A 180 degree air gripper needs a lid that closes its mechanism and supports the upper ends of its two jaw pivots. From the middle of the rear edge, in mm ahead and aside: the pivot pins, 7.97 in diameter and tapped M4, stand at 64.5, ±7 and rise 2 above the lid's inner face; a 6 mm dowel at 6.5, -14 rises 4; an M6 screw holds the lid at 6.5, +14; the machine's M6 bolts pass through at 22, ±19. A boss of the body, 16.1 wide with front corners of 1.6 radius, fills the first 13.5 on the centreline and rises 6. A sliding block, 17.9 wide with front corners of 3.1 radius, stands 1.43 above the inner face and travels between 19 and 57; the body alone must steer it. Each pivot loads the lid with up to 100 N sideways. Make 100 a year, for dry rooms with oil mist; the head may be 65 wide.

The pivots need a firm upper support, so I mill the lid from 5 mm of pre-hardened 42CrMo4 in two set-ups, then phosphate it, a finish that holds oil. Each pivot end stands in a socket of 8.03 mm, 2 mm deep. That leaves 3 mm of steel under the head of its M4 screw, which clamps the lid down on the pin's end face.

The two sockets already fix the lid's place, but they are only 14 mm apart, and their 0.06 mm of play would let the lid swing 0.25 mm to each side at the dowel. The dowel holds that to 0.08 mm. Its hole is opened to 6.15 mm, so that it does not fight the sockets. The groove for the sliding block is 18.2 mm wide, which leaves 0.15 mm at each side and keeps the lid from steering. It is 1.5 mm deep and leaves 3.5 mm of plate above it. The notch round the boss is 16.5 mm wide, 0.2 mm clear on every side, with 1.6 mm corners for a small cutter.

The part in FreeCAD (millimetres):

```python
"""Wide cover. The origin is the middle of the rear edge, on the inner face; ahead is -y, and the outer face is at the top."""

from math import radians, tan
import FreeCAD as App
import Part
from FreeCAD import Vector

PIVOT_CLEAR, M6_CLEAR = 4.5, 6.6  # ISO 273 medium, for M4 and M6
PLAY = 0.03  # running and slip fits
LEAD, DEBURR = 0.3, 0.15  # lead-in chamfers; broken mouths where a face must stay wide
WIDTH = 57
PLATE_T = 5
SIDE_L = 60  # straight part of the sides
ROW_X, ROW_Y = 14, 6.5  # dowel and cover screw
MOUNT_X, MOUNT_Y, MOUNT_D = 19, 22, 6.4  # two M6 bolts to the machine, ISO 273 fine
DOWEL_CLEAR = 6.15  # the pivots place the cover, and the dowel clocks it
PIVOT_X = 7
NOTCH_W, REAR_WALL = 16.5, 13.5
NOTCH_R = 1.6  # cutter radius in the notch
BOSS_PLAY = 0.2
GUIDE_W, GUIDE_DEPTH, GUIDE_R, GUIDE_OVERRUN = 18, 1.5, 3.1, 0.7  # groove for the sliding block
GUIDE_EASE = 0.2  # the cover's groove is so much wider: the body's alone steers
PIVOT_D, PIVOT_SOCKET_T = 8, 2
CLOSED = -1.5  # degrees past parallel
YOKE_ARM = 8.5
SLOT_ANGLE = -45
YOKE_FRONT = 16.2
LENGTH, TIP_W, PIVOT_Y = 74, 48, 64.5


def pin_y(angle):
    """Place along y of the pins by which the sliding block drives the jaws, at a jaw angle."""
    return YOKE_ARM * tan(radians(angle + SLOT_ANGLE)) - PIVOT_Y


def chamfered_hole(d, top, bottom, lead=LEAD):
    """A through hole about z with a lead-in at both mouths, as a cutter."""
    r = d / 2
    points = [(0, bottom), (r + lead, bottom), (r, bottom + lead), (r, top - lead), (r + lead, top), (0, top), (0, bottom)]
    profile = Part.Face(Part.makePolygon([Vector(x, 0, z) for x, z in points]))
    return profile.revolve(Vector(0, 0, 0), Vector(0, 0, 1), 360)


def rounded_box(width, start, end, height, radius):
    """Along the rod, between two distances from the rear edge."""
    box = Part.makeBox(width, end - start, height, Vector(-width / 2, -end, 0))
    return box.makeFillet(radius, [e for e in box.Edges if e.BoundBox.ZLength > height / 2])


def guide_end():
    return round(GUIDE_OVERRUN - pin_y(CLOSED) - YOKE_FRONT, 1)


def pair(x, y):
    return [(x, -y), (-x, -y)]


outline = [
    (-WIDTH / 2, 0),
    (-WIDTH / 2, -SIDE_L),
    (-TIP_W / 2, -LENGTH),
    (TIP_W / 2, -LENGTH),
    (WIDTH / 2, -SIDE_L),
    (WIDTH / 2, 0),
    (-WIDTH / 2, 0),
]
cover = Part.Face(Part.makePolygon([Vector(x, y, 0) for x, y in outline])).extrude(Vector(0, 0, PLATE_T))

notch_l = REAR_WALL + BOSS_PLAY
cover = cover.cut(rounded_box(NOTCH_W, -notch_l, notch_l, PLATE_T, NOTCH_R))
cover = cover.cut(rounded_box(GUIDE_W + GUIDE_EASE, ROW_Y, guide_end(), GUIDE_DEPTH, GUIDE_R))

for points, d, lead in (
    (pair(MOUNT_X, MOUNT_Y), MOUNT_D, LEAD),
    ([(-ROW_X, -ROW_Y)], DOWEL_CLEAR, LEAD),
    ([(ROW_X, -ROW_Y)], M6_CLEAR, LEAD),
    (pair(PIVOT_X, PIVOT_Y), PIVOT_CLEAR, DEBURR),
):
    for x, y in points:
        cover = cover.cut(chamfered_hole(d, PLATE_T, 0, lead).translated(Vector(x, y, 0)))

socket_r = (PIVOT_D + PLAY) / 2
sink_r = socket_r + LEAD
for x, y in pair(PIVOT_X, PIVOT_Y):
    # the 90 degree countersink runs to its point, just past the socket's floor at the pivot hole
    socket = Part.makeCylinder(socket_r, PIVOT_SOCKET_T, Vector(x, y, 0))
    sink = Part.makeCone(sink_r, 0, sink_r, Vector(x, y, 0))
    cover = cover.cut(socket.fuse(sink))

result = cover.removeSplitter()
Part.show(result)
```
